Design the insulating holder for the nut of an M6 battery terminal. The screw is tightened to 5 Nm, and none of that may reach the cell's pole through the conductor.

Datum: the vertical screw axis and the underside of the nut's flange. x runs along the end plate, y outward from it.

- Nut: 10 mm across flats, 12 mm high, with a 14.2 x 1.2 mm flange at its top.
- Earthed aluminium end plate: face at y -18, with 2.8 mm holes at x ±12, z -13. Its edge is at x 16.5 on one side.
- Steel strap on that face: 16 mm wide, 1 mm thick, vertical, centred on x 0.
- Snap-on cover, 22 mm square: three tongues, 1.5 mm thick, outer faces 11 mm from the axis. Two, 3.6 mm wide, are at x ±7 on the outer side; one, 7 mm wide, is at x 0 on the plate's side. Their 0.6 mm barbs catch at z -2.7.

Up to 657 V DC; warm from 50 A; 150,000 a year.

The holder takes 5 Nm from a live nut into an earthed plate. I mould it in PBT with 30% glass, flame-retardant, which stays stiff beside a warm terminal.

The nut drops into a hexagonal pocket, 10.3 mm across flats and 11.3 mm deep, so its flange rests on the 2.5 mm deck and not on the pocket's floor. A 17 mm round cup surrounds it. Two ribs tie the cup to a wall 32 mm wide and 19 mm high, which stays inside the plate's edge.

Two tapping screws hold this wall, one on each side of the strap. At 24 mm apart they see about 5,000 / 24 = 210 N from the torque. A groove, 16.4 x 1.2 mm, lets the wall lie flat on the plate over the strap. From the nut's flange to the strap there are 17 - 7.1 = 9.9 mm.

Three slots in the deck take the cover's tongues, and its barbs catch under the deck with 0.2 mm of play.

The part in CadQuery (millimetres):

```python
"""Terminal base. Screwed to the end plate astride a strap, it holds the terminal's nut, so that no torque reaches the cell's pole."""

import math

import cadquery as cq

DRAFT, FINE_DRAFT, MOULD_WALL, ROOT_R = 1, 0.5, 2, 0.5
TAPPING_CLEAR = 3.8
NUT_AF = 10
NUT_FLANGE_T = 1.2
STRAP_W = 16
STRAP_T = 1
TAG_OFF = 18
DECK_W = 23
DECK_FRONT = 13
DECK_T = 2.5
APRON_W, APRON_H, APRON_T, APRON_RIB, APRON_RIB_X = 32, 19, 3.4, 1.8, 5.8
APRON_SCREWS = [(-12, -13), (12, -13)]  # x, z: one on each side of the strap
NUT_CUP_D = 17
TERMINAL_NUT_H = 12
NUT_CUP_DEPTH = TERMINAL_NUT_H - NUT_FLANGE_T + 0.5
HOOD = (22, 22, 1.2)
HOOD_T = 1.5
TONGUES = [(-7, 3.6, 0), (7, 3.6, 0), (0, 7, 180)]
BARB = 0.6


def apron():
    """The terminal base's wall, twice as thick: its back half is cut off."""
    outline = cq.Sketch().rect(APRON_W, 2 * APRON_T).vertices().fillet(ROOT_R)
    return (
        cq.Workplane("XY", origin=(0, -TAG_OFF, 0))
        .placeSketch(outline)
        .extrude(-APRON_H, taper=FINE_DRAFT)
    )


face, half, wide = APRON_T - TAG_OFF, DECK_W / 2, APRON_W / 2
cup = -NUT_CUP_DEPTH - MOULD_WALL

nut_cup = cq.Workplane("XY").circle(NUT_CUP_D / 2).extrude(-APRON_H, taper=DRAFT)
ribs = (
    cq.Workplane("XY")
    .pushPoints([(side * APRON_RIB_X, -TAG_OFF / 2) for side in (-1, 1)])
    .rect(APRON_RIB, TAG_OFF - 3)
    .extrude(-APRON_H, taper=FINE_DRAFT)
)
part = (
    apron()
    .union(nut_cup)
    .union(ribs)
    .edges(
        cq.selectors.BoxSelector(
            (-NUT_CUP_D / 2, face - 1, 1 - APRON_H), (NUT_CUP_D / 2, -1, -1)
        )
    )
    .fillet(ROOT_R + 0.1)  # where the ribs meet wall and cup
)
part = part.cut(
    cq.Workplane("YZ")
    .polyline(
        [
            (face - 1, -APRON_H),
            (-NUT_CUP_D / 2 - 1, cup),
            (DECK_FRONT, cup),
            (DECK_FRONT, -APRON_H),
        ]
    )
    .close()
    .extrude(APRON_W, both=True)
)

side = [(wide - 1, face - 1), (half, face + wide - half), (half, DECK_FRONT)]
deck = (
    cq.Workplane("XY")
    .polyline(side + [(-x, y) for x, y in side[::-1]])
    .close()
    .extrude(-DECK_T)
    .edges("|Z")
    .edges("not <Y")
    .fillet(2)
)
# the feet of the wall, ribs and cup that stand on the deck
part = (
    part.union(deck)
    .edges(
        cq.selectors.BoxSelector(
            (0.3 - half, face - 1, -DECK_T - 0.1),
            (half - 0.3, NUT_CUP_D / 2, -DECK_T + 0.1),
        )
    )
    .fillet(ROOT_R)
)

back = (
    cq.Workplane("XZ", origin=(0, -TAG_OFF, 0))
    .rect(3 * APRON_W, 3 * APRON_H)
    .extrude(2 * APRON_T)
)
strap = (
    cq.Workplane("XY", origin=(0, -TAG_OFF, 0))
    .rect(STRAP_W + 0.4, 2 * STRAP_T + 0.4)
    .extrude(2 * APRON_H, both=True)
    .edges("|Z")
    .fillet(ROOT_R)
)
part = part.cut(back).cut(strap)

hexagon = (
    cq.Sketch()
    .regularPolygon((NUT_AF + 0.3) / 2 / math.cos(math.pi / 6), 6, angle=30)
    .vertices()
    .fillet(ROOT_R + 0.1)
)
pocket = (
    cq.Workplane("XY")
    .placeSketch(hexagon)
    .extrude(-NUT_CUP_DEPTH, taper=FINE_DRAFT)
    .faces("<Z")
    .edges()
    .fillet(ROOT_R)
)
part = part.cut(pocket)

for x, width, turn in TONGUES:
    slot = (
        cq.Workplane("XY", origin=(x, (HOOD[1] - HOOD_T - BARB) / 2, 0))
        .rect(width + 1.2, HOOD_T + BARB + 0.2)
        .extrude(-DECK_T - ROOT_R)
        .edges("|Z")
        .fillet(ROOT_R)
    )
    part = part.cut(slot.rotate((0, 0, 0), (0, 0, 1), turn))

screws = (
    cq.Workplane("XZ", origin=(0, -TAG_OFF, 0))
    .pushPoints(APRON_SCREWS)
    .circle(TAPPING_CLEAR / 2)
    .extrude(-APRON_T)
)
result = part.cut(screws)
```
